This part carries a mower's cutting motor and moves it 25 mm up and down, turning as it goes, while a seal round it keeps wet grass out of the electronics above. Heights count from the underside that the blade guard is screwed against: a lip seal for a 60 mm shaft runs between 8 and 34 mm, and 48 mm up two fixed nylon threads, 4.4 mm high with a 72 mm lead, stand in a 72 mm bore and reach in to a radius of 30.2 mm. The motor is 42 mm across and 45 mm long, with a 16 mm pilot and four M3 screws on a 28 mm circle, which come from below through 5 mm sleeves; a 36 x 1.5 mm O-ring seals its face, two press-in ball plungers, 4 mm across with a 4.6 mm collar 1 mm thick, hold each height, and the guard has a 21 mm centre hole.

The same surface has to slide, seal and stay round in the wet, which suits acetal: it runs well on nylon and hardly swells.

The cup is 60 mm across and 63.5 mm tall, with a 2.6 mm wall and a 3 mm floor. Two pins on each side, 5 mm thick and 9.96 mm apart, straddle the threads, and a hole midway between them takes each plunger.

Side splits in the mould form the pins, but they leave lines down the cylinder that would leak under the lip. So the seal's band is turned after moulding, up to 36.5 mm. Below it the cup tapers to 56 mm over 4.5 mm, so that it enters the seal without turning the lip over.

In the floor a groove 1.15 mm deep squeezes the O-ring by 0.35 mm, outside the screw holes, so one ring encloses shaft and screws; along the shaft itself the motor's sealed bearings must keep water out. A 20.8 mm spigot centres the guard.

The part in CadQuery (millimetres):

```python
"""Motor cup, upright. The underside that the guard is screwed against lies at z = 26.5, so 26.5 is added to every height given above."""

import cadquery as cq

CUP_D, CUP_WALL, CUP_FOOT, CUP_FLOOR, CUP_SPIGOT, CUP_TOP = 60, 2.6, 26.5, 3, 2, 90
CUP_LEAD = (2, 4.5)
FORK_Z, FORK_PIN, FORK_GAP = 74.5, 5, 4.98  # the pins above and below each fixed thread
PLUNGER_D = 4
BLADE_MOTOR_PCD = 28
BLADE_MOTOR_PILOT = 16
SLEEVE = (3.2, 5, 5.4, 8, 0.8)  # compression limiters carry the motor's screws past guard and cup: bore, outside, length under the flange, flange, its thickness
MOTOR_SEAL, MOTOR_SEAL_GROOVE = (36, 1.5), (2, 1.15)  # O-ring round the motor's screws and shaft; width and depth of its groove


def turned(profile):
    """A feature revolved about z from corners (r, z)."""
    return cq.Workplane("XZ").polyline(profile).close().revolve(360, (0, 0), (0, 1))


def cup_room():
    r, floor = CUP_D / 2 - CUP_WALL, CUP_FOOT + CUP_FLOOR
    room = turned([(0, floor), (r - 0.35, floor), (r + 0.3, CUP_TOP), (0, CUP_TOP)])
    room = room.faces("<Z").edges().fillet(2)
    inner = MOTOR_SEAL[0] / 2 - 0.1
    outer = inner + MOTOR_SEAL_GROOVE[0]
    groove = (
        cq.Workplane("XY", origin=(0, 0, floor - MOTOR_SEAL_GROOVE[1]))
        .circle(outer)
        .circle(inner)
        .extrude(MOTOR_SEAL_GROOVE[1] + 1)
    )
    return room.union(groove)


r, floor, pilot = CUP_D / 2, CUP_FOOT + CUP_FLOOR, BLADE_MOTOR_PILOT / 2 + 0.08

cup = turned([
    (pilot, CUP_FOOT - CUP_SPIGOT),
    (10.4, CUP_FOOT - CUP_SPIGOT),
    (10.4, CUP_FOOT),
    (r - CUP_LEAD[0], CUP_FOOT),
    (r, CUP_FOOT + CUP_LEAD[1]),
    (r, CUP_TOP),
    (pilot, CUP_TOP),
]).cut(cup_room())

pins = (
    cq.Workplane("YZ", origin=(r - 1, 0, FORK_Z))
    .pushPoints([(0, -FORK_GAP), (0, FORK_GAP)])
    .circle(FORK_PIN / 2)
    .extrude(6, taper=0.6)
)
cup = cup.union(pins).union(pins.mirror("YZ"))

plunger = cq.Workplane("YZ", origin=(0, 0, FORK_Z)).circle((PLUNGER_D - 0.04) / 2).extrude(r + 1, both=True)
recess = cq.Workplane("YZ", origin=(r - 1, 0, FORK_Z)).circle((PLUNGER_D + 0.7) / 2).extrude(2)
cup = cup.cut(plunger).cut(recess).cut(recess.mirror("YZ"))

blade_motor_screws = (
    cq.Workplane("XY", origin=(0, 0, CUP_FOOT))
    .polarArray(BLADE_MOTOR_PCD / 2, 45, 360, 4)
    .circle((SLEEVE[1] + 0.2) / 2)
    .extrude(floor - CUP_FOOT)
)
cup = cup.cut(blade_motor_screws)

result = cup
```
